Needed: the bar that presses a syringe's barrel down into two vee-notched plates, one ahead of it and one behind. The datum is the line through the two upright M4 studs that guide it.

- Studs 61 mm apart; barrels of 6.5 to 50 mm lie midway between them.
- Plate faces 7.5 mm ahead of and behind the stud line.
- For hard draws, the syringe's finger flange, up to 2.5 mm thick, stands between the bar and the rear one of these plates.
- Thumb nuts with 8 mm feet press on top, 50 N each, finger tight.
- The studs end 16.8 mm above the largest barrel, or 15.8 mm at worst, and the nuts need at least 4 mm of thread.
- Lifted off by hand at each syringe change.
- 300 a year, from a shop that laser-cuts plastic sheet.

The bar is a short beam with 100 N at its middle, in a 15 mm gap that it shares with a finger flange. Acrylic 10 mm thick, laser-cut, is stiff enough: 100 x 61 / 4 = 1525 N mm on 11 x 10 mm gives 8.3 MPa. It also leaves 6.8 mm of stud for the nuts on the largest barrel, or 4.8 mm at worst, if the sheet comes 1 mm thicker.

The bar is 11 mm wide, but its holes are 1 mm off its centreline. It reaches 4.5 mm behind the studs and 6.5 mm ahead. That leaves 3 mm for the flange and 1 mm to the plate ahead. Centred holes would leave only 2 mm behind, too little for a 2.5 mm flange. The bar must therefore go on with its wider side forward.

The 4.5 mm holes are drilled and slide freely on the studs. Round ends leave nothing sharp to handle.

CAD program (build123d, mm):

```python
"""Clamp bar."""

from build123d import *

PLATE = 10
M4_CLEAR = 4.5
STUD_Y = 30.5
BAR_W = 11
BAR_OFF = 1  # the bar lies ahead (+y) of its studs, which leaves 3 for a finger flange between it and the plate behind


def row_of(count, pitch, y=0):
    return [((k - (count - 1) / 2) * pitch, y) for k in range(count)]


STUD_SPOTS = row_of(2, 2 * STUD_Y)


def holes(d, spots):
    """Plain through holes in the piece that is being built."""
    with Locations(*spots):
        Hole(d / 2)


with BuildPart() as bar:
    with BuildSketch(), Locations((0, BAR_OFF)):
        SlotCenterToCenter(2 * STUD_Y, BAR_W)
    extrude(amount=PLATE)
    holes(M4_CLEAR, STUD_SPOTS)

result = bar.part
```
